Three of these hold a twist-on propeller to its motor, and 600,000 are needed a year. The datum is the rotor's top face: below it lies a hole tapped M1.6 × 0.35, 3 mm long, whose first 0.5 mm is bored out to 1.6; above it the propeller's nylon hub starts at 0.2 mm and its ramps reach 2.1 mm. The hub slides round on a slot 2.4 mm wide, after dropping over through a round mouth of 4.0 mm. Between them the three hold 12 N of clamp and 3.3 N of thrust, and pass on 40 mN m at a radius of 7.5 mm.

Each stud sees about 5 N of pull and 40 / (3 × 7.5) = 1.8 N sideways, so plain cold-heading steel is ample. At this volume heading and thread rolling beat turning, and waste no metal.

The 2.2 mm neck runs in the slot with 0.1 mm of play on each side. It is wider than the thread, so it seats on the rotor's face as a shoulder and fixes the head's underside at 2.1 mm, however the thread starts. That height sets the propeller's clamp. The bored-out mouth of the hole takes the short length under the shoulder that rolling leaves unthreaded.

The head is 3.6 mm across: it passes the mouth with 0.2 mm all round and overlaps the slot by 0.6 mm on each side. Its upper edge is bevelled to lead the hub on. A 1.3 mm hexagon, 0.7 deep, takes the key; the thread is 2.6 mm long and stays inside the hole.

A dry nylon patch on the thread keeps the stud from working loose as the rotor shakes and the hub rubs round under its head; a loose stud can cost the propeller in flight. The patch is put on after rolling, from 0.7 to 2.2 mm below the shoulder, where the hole is tapped. It has no shape to draw, so the program notes it beside the thread's length, and the order for the studs must name it.

The part in CadQuery (millimetres):

```python
"""Stud."""

import math

import cadquery as cq

ROTOR_TOP = 59.6
STUD_THREAD = 1.6
STUD_LONG = 2.6  # a dry nylon patch locks the thread from 0.7 to 2.2 below the shoulder
STUD_NECK = 2.2
STUD_HEAD = (3.6, 1.1)
HUB_Z = (49.5, 61.2)
CLAMP_H = 0.5  # ramps draw the hub down under the studs' heads


def level(z):
    return cq.Workplane("XY", origin=(0, 0, z))


def turned(points):
    """A solid of revolution from its half section (radius, height)."""
    return cq.Workplane("XZ").polyline(points).close().revolve(360, (0, 0), (0, 1))


RAMP_TOP = HUB_Z[1] + CLAMP_H
STUD_GRIP, STUD_KEY = RAMP_TOP - ROTOR_TOP, (1.3, 0.7)


def stud_profile(thread=STUD_THREAD):
    head, high = STUD_HEAD[0] / 2, STUD_GRIP + STUD_HEAD[1]
    return [(0, -STUD_LONG), (thread / 2 - 0.15, -STUD_LONG), (thread / 2, 0.2 - STUD_LONG), (thread / 2, 0), (STUD_NECK / 2, 0), (STUD_NECK / 2, STUD_GRIP),
            (head, STUD_GRIP), (head, high - 0.6), (head - 0.25, high - 0.2), (head - 0.7, high), (0, high)]


key = level(STUD_GRIP + STUD_HEAD[1]).polygon(6, STUD_KEY[0] / math.cos(math.pi / 6)).extrude(-STUD_KEY[1])

result = turned(stud_profile()).cut(key)
```
